Wanted: the underside of a pod round a robot's 1.2 kW shoulder motor. It must let heat out, and a fitter standing below must be able to remove it first.

- x runs along the motor's axis from the arm's middle; heights count from the seam, 12 mm below that axis.
- The base ends in an upright face at x = 93. Below the seam it is round, with a radius of 95 mm about the motor's axis. M4 threads lie 88 mm to each side, 7 mm below the seam.
- The pod's top has no openings. It is 168 mm wide at the base and has a round nose at x = 463. It has M4 threads at (154, ±75), (339, ±64) and (454, 0).
- The motor is 80 mm square, from x = 150 to 342; an adapter before it is 104 mm across.
- Dry hall, no load but knocks. Yearly need: 900.

Two things shape this shell: screws driven from below, and a round base to close on.

It is moulded in ABS with 3 mm walls and drawn downward. Five grooves, 15 mm wide, run up the outside to ledges 3 mm thick just under the seam. A driver reaches each M4 screw along its groove, and the screws stay short although the shell is 172 mm deep.

Toward the base the shell narrows like a trumpet about the motor's axis, from a radius of 196 mm at x = 171 to 92.5 mm at the face. A round flange, 3.5 mm thick at the seam, lies on the base there and takes two screws.

Three bent slots in each flank, 43 mm apart, lie along the motor's length. They cross the mould's pull, so each side needs a slide. They widen outward to release it. The flange's two holes cross the pull as well, along the motor's axis, and are drilled after moulding.

On their own, the slots let out little heat. Warm air rises, and they end 20 mm below the seam, while the motor reaches 52 mm above it under a closed top. No opening in this shell can lie above the seam, so the top's designer is asked for outlets higher than the motor, 55 to 75 mm above the seam: about 20 cm² in each flank, which is as much as the slots have. The slots then let cool air in. Until the top has these outlets, the pod doesn't let out heat as it must.

The part in CadQuery (millimetres):

```python
"""Lower shell."""

import math
import cadquery as cq

SIDES = (-1, 1)
DRAFT = 1  # of cast and moulded walls
LEAN = math.tan(math.radians(DRAFT))
LUG_FACE = 93
LUG_R = 95
SEAM = -12
SHELL_WALL = 3
KEEL_EDGE, THROAT_EDGE = 18, 12
SHELL_ROOT = 77
LOWER_ROWS = [(0, 461, 84), (-31, 451, 81.5), (-62, 430, 77), (-88, 403, 71.5), (-117, 361, 63), (-143, 317, 52), (-162, 285, 40), (-172, 266, 26)]
THROAT = [(LUG_FACE, 92.5), (122, 108), (141, 132), (153, 160), (171, 196)]
EAR_T, EAR_SLOPE = 3.5, 0.011
LOWER_EARS = (88, -7)
WELLS = [(154, 75), (154, -75), (339, 64), (339, -64), (454, 0)]
WELL_W, WELL_LEDGE = 15, 3
VENT_AT, VENT_PITCH, VENTS, VENT_FROM = 179, 43, 3, 43
CLEAR = {3: 3.4, 4: 4.5, 5: 5.5, 6: 6.6}


def both_sides(y, z):
    return [(y, z), (-y, z)]


def pod_section(z, tip, half):
    """A level section of a pod: nearly straight flanks and a round nose."""
    length = tip - SHELL_ROOT
    flank = [(SHELL_ROOT, half), (SHELL_ROOT + 0.6 * length, 0.96 * half), (tip, 0.88 * half), (tip, 0)]
    return (
        cq.Workplane("XY", origin=(0, 0, z))
        .moveTo(SHELL_ROOT, half)
        .bezier(flank)
        .bezier([(x, -y) for x, y in reversed(flank)])
        .close()
        .val()
    )


def pod_body(inset=0):
    """The body of one shell; with an inset, the room inside it, which runs past the seam."""
    rows = LOWER_ROWS
    if inset:
        inner = []
        for k, (z, tip, half) in enumerate(rows):
            a, b = rows[max(k - 1, 0)], rows[min(k + 1, len(rows) - 1)]
            nose, flank = ((a[i] - b[i]) / abs(b[0] - a[0]) for i in (1, 2))
            drop = inset if k == len(rows) - 1 else inset * nose / math.hypot(1, nose) * 0.8 if k else 1
            inner.append((z + drop, tip - inset * math.hypot(1, nose) + drop * nose, half - inset * math.hypot(1, flank) + drop * flank))
        rows = inner
    body = cq.Workplane(obj=cq.Solid.makeLoft([pod_section(*row) for row in rows])).clean()
    body = body.edges("<Z").filter(lambda e: e.geomType() != "LINE").fillet(KEEL_EDGE - inset)
    body = body.intersect(throat(inset))
    return (
        body.faces("%REVOLUTION")
        .edges()
        .filter(lambda e: e.Center().x > LUG_FACE)
        .fillet(THROAT_EDGE - inset)
    )


def throat(inset=0):
    """The trumpet about the shoulder axis with which the lower shell closes on the round lug."""
    ((x0, r0), *rest), end = THROAT, LOWER_ROWS[0][1] + 10
    points = [(x0 + inset * 0.3, r0 - inset), *[(x + inset * a, r - inset * b) for (x, r), (a, b) in zip(rest, ((0.6, 0.8), (0.85, 0.5), (0.9, 0.4), (0.8, 0.6)))]]
    return (
        cq.Workplane("XY", origin=(0, 0, -SEAM))
        .spline([(x0 - 10, points[0][1] - 2), *points])
        .lineTo(end, points[-1][1])
        .lineTo(end, 0)
        .lineTo(x0 - 10, 0)
        .close()
        .revolve(360, (0, 0, 0), (1, 0, 0))
    )


def ear_face(z):
    """Where the drafted free side of a shell's flange lies, so high above or below the seam."""
    return LUG_FACE + EAR_T - abs(z) * EAR_SLOPE


def ear():
    """The flange with which a shell lies on its lug."""
    high = -LUG_R - SEAM - 1
    profile = (
        cq.Workplane("XZ")
        .polyline([(LUG_FACE - 1, 0), (ear_face(0), 0), (ear_face(high), high), (LUG_FACE - 1, high)])
        .close()
        .extrude(LUG_R + 1, both=True)
    )
    return cq.Workplane("YZ", origin=(LUG_FACE, 0, -SEAM)).circle(LUG_R).extrude(EAR_T).intersect(profile)


def ear_holes():
    return (
        cq.Workplane("YZ", origin=(LUG_FACE, 0, 0))
        .pushPoints(both_sides(*LOWER_EARS))
        .circle(CLEAR[4] / 2)
        .extrude((2 * EAR_T + 1) / 2, both=True)
    )


def wells(width, start):
    """The five grooves in the lower shell through which a driver reaches the seam's screws."""
    depth = 120
    wide = width + 2 * depth * LEAN
    part = cq.Workplane("XY")
    for x, y in WELLS:
        way = (0, math.copysign(1, y), 0) if y else (1, 0, 0)
        groove = (
            cq.Workplane(cq.Plane(origin=(x, y, start), xDir=way, normal=(0, 0, -1)))
            .center(10, 0)
            .slot2D(20 + width, width)
            .workplane(offset=depth)
            .slot2D(20 + wide, wide)
            .loft(ruled=True)
        )
        part = part.union(groove)
    return part


def vents(side, reach=LUG_R):
    """Three bent slots through one flank; they widen outward."""
    depth = reach - VENT_FROM
    part = cq.Workplane("XY")
    for k in range(VENTS):
        outline = (
            cq.Workplane("XZ", origin=(VENT_AT + k * VENT_PITCH, side * VENT_FROM, 0))
            .polyline([(-2, -34), (27.5, -119), (31, -119), (8, -35), (14.5, -21), (11, -20)])
            .close()
            .val()
        )
        outline = outline.fillet2D(9, [v for v in outline.Vertices() if -38 < v.Z < -31])
        mouth = outline.offset2D(depth * LEAN, "intersection")[0].translate(cq.Vector(0, side * depth, 0))
        part = part.union(cq.Workplane(obj=cq.Solid.makeLoft([outline, mouth], True)))
    return part


def shell_skin():
    """The outside of a shell as one solid, without vents and holes."""
    behind = cq.Workplane("YZ", origin=(LUG_FACE, 0, 0)).rect(400, 400).extrude(-50)
    return pod_body().cut(wells(WELL_W, -WELL_LEDGE)).cut(behind).union(ear())


def shell_room():
    """The room inside a shell, with the backs of its wells."""
    return pod_body(SHELL_WALL).cut(wells(WELL_W + 2 * SHELL_WALL - 1, 2))


shell = shell_skin().cut(shell_room())
for side in SIDES:
    shell = shell.cut(vents(side))
shell = shell.cut(cq.Workplane("XY").pushPoints(WELLS).circle(CLEAR[4] / 2).extrude(-WELL_LEDGE))
shell = shell.cut(ear_holes())

result = shell
```
